Two drive motors lie across the belly of a floor robot, open from below. They need a cover against whatever lies on the floor, removable for service.

Heights from the floor, y along the robot from the motors' axis:
- Motors 60 mm square, undersides at 45 mm; on uneven floors they sink and tilt down to 36 mm.
- The frame's underside is at 52.2 mm, before and behind the motors. It has M5 threads at x = ±120, y = ±66.
- Neighbouring hatches on the same face begin at y = -75 and 76.
- The frame's side walls have their inner faces at x = ±141; the motors run on outward past them to rocking arms.
- The robot crosses 10 mm sills, so at least 20 mm must stay free below.
- It carries no load but may scrape. Dry indoor floors.
- 300 a year.

The cover must hang below the frame, pass under the motors and come back up, which is a hat section: one laser-cut blank of 3 mm S235 with four bends. A moulded or pressed tray would need a tool for only 300 a year, and steel survives a scrape.

The floor's top face is at 28 mm, 8 mm below the lowest motor position, and its underside is 25 mm above the ground. The sides stand at y = ±50, 20 mm clear of the motors. The flanges run out to ±73, so they end 2 and 3 mm short of the hatches and leave a flat seat round each screw at ±66. Four 5.5 mm holes take the M5 screws from below.

I make it 282 mm long, from wall to wall, and leave the ends open, because the motors pass out there to their arms. Powder coat protects it.

The model, in build123d:

```python
"""Motor guard."""

from build123d import *

SHEET = 3.04
PLATE = 4.76
THICK = 6.35
BEND_R = {SHEET: 3.2, PLATE: 5, THICK: 8}
CLEAR = {3: 3.4, 4: 4.5, 5: 5.5, 6: 6.6, 8: 9}


def four(x, y):
    return [(x, y), (x, -y), (-x, y), (-x, -y)]


BASE_Z = 57
BASE_LOW = BASE_Z - PLATE
WALL_X = 141
MOTOR_BAY = 44
GUARD_Z, GUARD_EDGE, GUARD_SCREWS = 25, 73, four(120, 66)
HIGH = (Align.CENTER, Align.CENTER, Align.MAX)
CUT = Mode.SUBTRACT


def outline(points, r=0):
    """A polygon with round corners; a third number in a point is that corner's own radius."""
    corners = [p[:2] for p in points]
    if sum(a[0] * b[1] - a[1] * b[0] for a, b in zip(corners, corners[1:] + corners[:1])) < 0:
        corners.reverse()
    with BuildSketch(mode=Mode.PRIVATE) as sketch:
        Polygon(*corners, align=None)
        for x, y, *own in points:
            if radius := own[0] if own else r:
                fillet(sketch.vertices().sort_by_distance((x, y, 0))[0], radius)
    return sketch.sketch


def folded(points, t):
    """The section of a strip with square bends: points are its left face, and the metal lies to their right."""
    ways = [(Vector(*b) - Vector(*a)).normalized() for a, b in zip(points, points[1:])]
    near, far = [], []
    for point, come, go in zip(points, ways[:1] + ways, ways + ways[-1:]):
        turn = round(come.cross(go).Z)
        across = (come + go if turn else go).cross(Vector(0, 0, t))
        radii = {1: (BEND_R[t], BEND_R[t] + t), -1: (BEND_R[t] + t, BEND_R[t]), 0: (0, 0)}[turn]
        near.append((*point, radii[0]))
        far.append((point[0] + across.X, point[1] + across.Y, radii[1]))
    return outline(near + far[::-1])


def drill(plane, points, d, depth=None, point=False):
    """Holes into the open part, against the plane's normal; through if no depth is given."""
    with Locations(plane), Locations(*points):
        Cylinder(d / 2, depth or 2000, align=HIGH if depth else Align.CENTER, mode=CUT)
        if point:
            with Locations((0, 0, -depth)):
                Cone(0, d / 2, 0.3 * d, align=HIGH, mode=CUT)


half = [(GUARD_EDGE, BASE_LOW), (MOTOR_BAY + 6, BASE_LOW), (MOTOR_BAY + 6, GUARD_Z + SHEET)]
with BuildPart() as part:
    section = folded([(-y, z) for y, z in half] + [(y, z) for y, z in reversed(half)], SHEET)
    extrude(Plane.YZ * section, WALL_X, both=True)
    drill(Plane.XY, GUARD_SCREWS, CLEAR[5])

result = part.part
```
